- The driver of a tow tractor stands on this; it is glued to the top of the body's lid. Quantity: 30 a year.
- Datum: hitch-pin axis, x forward, mm.
- Body corners on each side: (30, 150), (30, 295), (130, 360), (595, 360), (902, 265). The lid's edge is 0.5 inside them.
- A rear notch between y = ±150 ends at x = 110. The hitch needs it 8 deeper over a width of 220.
- The steering cowl rises through the lid. At lid level its rear face is at x = 629.2 and its sides at y = ±138.1; it runs on to the nose.
- Six screw heads of 10.5 diameter hold the lid, at (46, ±185), (400, ±344) and (700, ±149). They must stay reachable.
- A film switch underneath has to feel the driver.
- Water running down the cowl must stay on top.

Wet shoes and a switch underneath call for a soft, thin, water-resistant sheet: EPDM, 3 mm thick. Laser cutting needs no die for 30 mats a year. On a smooth top wet shoes can slip, so the sheet is bought with a fine-ribbed one, 3 mm thick over the ribs. The ribs are 1.5 mm wide and 1 mm high, at a pitch of 3 mm. They run across the tractor, because the feet tend to slide forward or back when it brakes or starts.

The outline stays 1.5 mm inside the body's corners, so the mat ends 1 mm short of the lid's edge and does not overhang it. The rear notch is cut to x = 118 over 220 mm for the hitch.

The cowl decides the front cut-out. It is cut 0.5 mm tight on the rear and on both sides: it starts at x = 629.7 and is 275.2 mm wide. The rubber therefore presses on the cowl, and water stays on top. The cowl leans away from the mat, so they touch only in the lowest 0.9 mm; the grooves leave 2 mm of rubber and don't open that joint. The cut-out runs through to the nose, leaving an arm on each side.

Six 14 mm holes leave each 10.5 mm screw head free, so the lid comes off with the mat in place.

The part in CadQuery (millimetres):

```python
"""Foot mat. It reaches over the lid's cut-out and presses on the cowl, so that what runs down the cowl stays on top."""

import math
import cadquery as cq

SHEET = 5
TUB, TUB_R = 4, 5  # sheet of the tub
RIM_Z = 162
MAT_THICK = 3  # over the ribs
GROOVE, GROOVE_PITCH, GROOVE_COUNT = (1.5, 1), 3, 289  # width and depth; the sheet is bought ribbed, and where the ribs fall does not matter
TAIL_X, NOSE_X, HALF_WIDTH = 30, 902, 360
WALL_X = 110
NOTCH_Y = 150
PLATFORM = ((WALL_X, NOTCH_Y), (TAIL_X, NOTCH_Y), (TAIL_X, 295), (130, HALF_WIDTH), (595, HALF_WIDTH), (NOSE_X, 265), (NOSE_X, 0))
STEER_X = 765
WELL = 133
COWL_TOP = 310
COWL_HALF = 56
COWL_THICK = 6
LID_SCREWS = ((TAIL_X + TUB + 12, 185), (400, HALF_WIDTH - TUB - 12), (700, WELL + TUB + 12))  # x, y
LID_NOTCH = (8, 220)  # it lifts straight past the hitch


def beside(points, distance):
    """The corners of a line that runs so far to the left of the given one."""
    points = [cq.Vector(p) for p in points]
    normals = [cq.Vector(0, 0, 1).cross(b - a).normalized() for a, b in zip(points, points[1:])]
    return [(p + (m + n) * (distance / (1 + m.dot(n)))).toTuple()[:2] for p, m, n in zip(points, normals[:1] + normals, normals + normals[-1:])]


def platform(inset, thick):
    left = beside(PLATFORM, -inset)
    left[0] = (WALL_X + inset, left[0][1])
    return (
        cq.Workplane("XY")
        .polyline([(x, -y) for x, y in left[:-1]] + left[-2::-1])
        .close()
        .extrude(thick)
        .edges("|Z")
        .filter(lambda e: abs(e.Center().x - left[0][0]) > 0.01)  # the corners at the wall stay sharp
        .fillet(max(TUB_R, TUB_R + TUB - inset))
    )


def both_sides(*points):
    return [(x, k * y) for x, y in points for k in (1, -1)]


COWL_BASE, COWL_RISE = WELL + 1, COWL_TOP - COWL_THICK - RIM_Z
COWL_SLANT = math.hypot(COWL_BASE - COWL_HALF, COWL_RISE)

foot = COWL_BASE - (COWL_BASE - COWL_HALF) * SHEET / COWL_RISE
# from the steering axis to the edges of the cut-out, at the rear and at the sides
lip = [round(foot + thick * COWL_SLANT / COWL_RISE - 0.5, 1) for thick in (TUB, COWL_THICK)]

cowl_cutout = (
    cq.Workplane("XY", origin=(STEER_X - lip[0], 0, 0))
    .box(NOSE_X, 2 * lip[1], MAT_THICK, centered=(False, True, False))
    .edges("|Z")
    .fillet(3)
)
hitch_notch = (
    cq.Workplane("XY", origin=(WALL_X, 0, 0))
    .box(2 * LID_NOTCH[0], LID_NOTCH[1], MAT_THICK, centered=(True, True, False))
    .edges("|Z")
    .fillet(3)
)
screw_holes = cq.Workplane("XY").pushPoints(both_sides(*LID_SCREWS)).circle(14 / 2).extrude(MAT_THICK)

# between ribs that run across the tractor
grooves = (
    cq.Workplane("XY", origin=((TAIL_X + NOSE_X) / 2, 0, MAT_THICK))
    .rarray(GROOVE_PITCH, 1, GROOVE_COUNT, 1)
    .rect(GROOVE[0], 2 * HALF_WIDTH)
    .extrude(-GROOVE[1])
)

result = platform(1.5, MAT_THICK).cut(cowl_cutout).cut(hitch_notch).cut(screw_holes).cut(grooves)
```
